Each side of a prosthetic leg's shin cover is held to the frame by one visible bolt, removed whenever the leg is serviced; 300 a year, exposed to rain. The plastic cover is 3 mm thick under the head, with a 5.5 mm hole at the bottom of a round recess whose floor is 13.8 mm across. Directly behind it is an aluminium boss threaded M5 right through, 8.5 mm long, and a slider passes 0.2 mm beyond the boss's inner face, so nothing may stick out there.

Length is the critical size. Cover and boss are 11.5 mm deep together, and the shank is 11 mm: 8 mm of it sits in the thread, and its tip stays 0.5 mm short of the boss's inner face.

The cover is plastic, so the head is wide, 13 mm, to spread the clamping force, with 0.4 mm of space round it in the recess. It is only 2 mm high. A 3 mm hexagon socket needs more depth than that, so it goes 2.5 mm down, half a millimetre into the shank.

I turn it from free-cutting brass. It is strong enough to hold a cover, machines quickly and looks finished without plating. In wet aluminium brass can set up corrosion, so the thread should be greased or sealed at each service. The head's rim is chamfered 0.5 mm, and the tip 0.6 mm to start the thread.

The part in FreeCAD (millimetres):

```python
"""Side bolt."""

import math

import FreeCAD as App
import Part
from FreeCAD import Vector

BOLT_HEAD_D = 13
BOLT_HEAD_T = 2
BOLT_L = 11
BOLT_KEY, BOLT_KEY_DEPTH = 3, 2.5


def key_socket(across, depth):
    """A broached hexagon below z = 0, with the point of its pilot drill."""
    r = across / 2 / math.cos(math.radians(30))
    points = [
        Vector(r * math.cos(math.radians(60 * i)), r * math.sin(math.radians(60 * i)), 0)
        for i in range(6)
    ]
    hexagon = Part.Face(Part.makePolygon(points + points[:1])).extrude(Vector(0, 0, -depth))
    point_h = 0.3 * across
    point = Part.makeCone(0, across / 2, point_h, Vector(0, 0, -depth - point_h))
    return hexagon.fuse(point).removeSplitter()


head = Part.makeCylinder(BOLT_HEAD_D / 2, BOLT_HEAD_T)
head = head.makeChamfer(0.5, [e for e in head.Edges if e.CenterOfMass.z > BOLT_HEAD_T - 0.01])

shank = Part.makeCylinder(5 / 2, BOLT_L, Vector(0, 0, -BOLT_L))
shank = shank.makeChamfer(0.6, [e for e in shank.Edges if e.CenterOfMass.z < -BOLT_L + 0.01])

bolt = head.fuse(shank).removeSplitter()
socket = key_socket(BOLT_KEY, BOLT_KEY_DEPTH).translated(Vector(0, 0, BOLT_HEAD_T))
bolt = bolt.cut(socket)

result = bolt
Part.show(result)
```
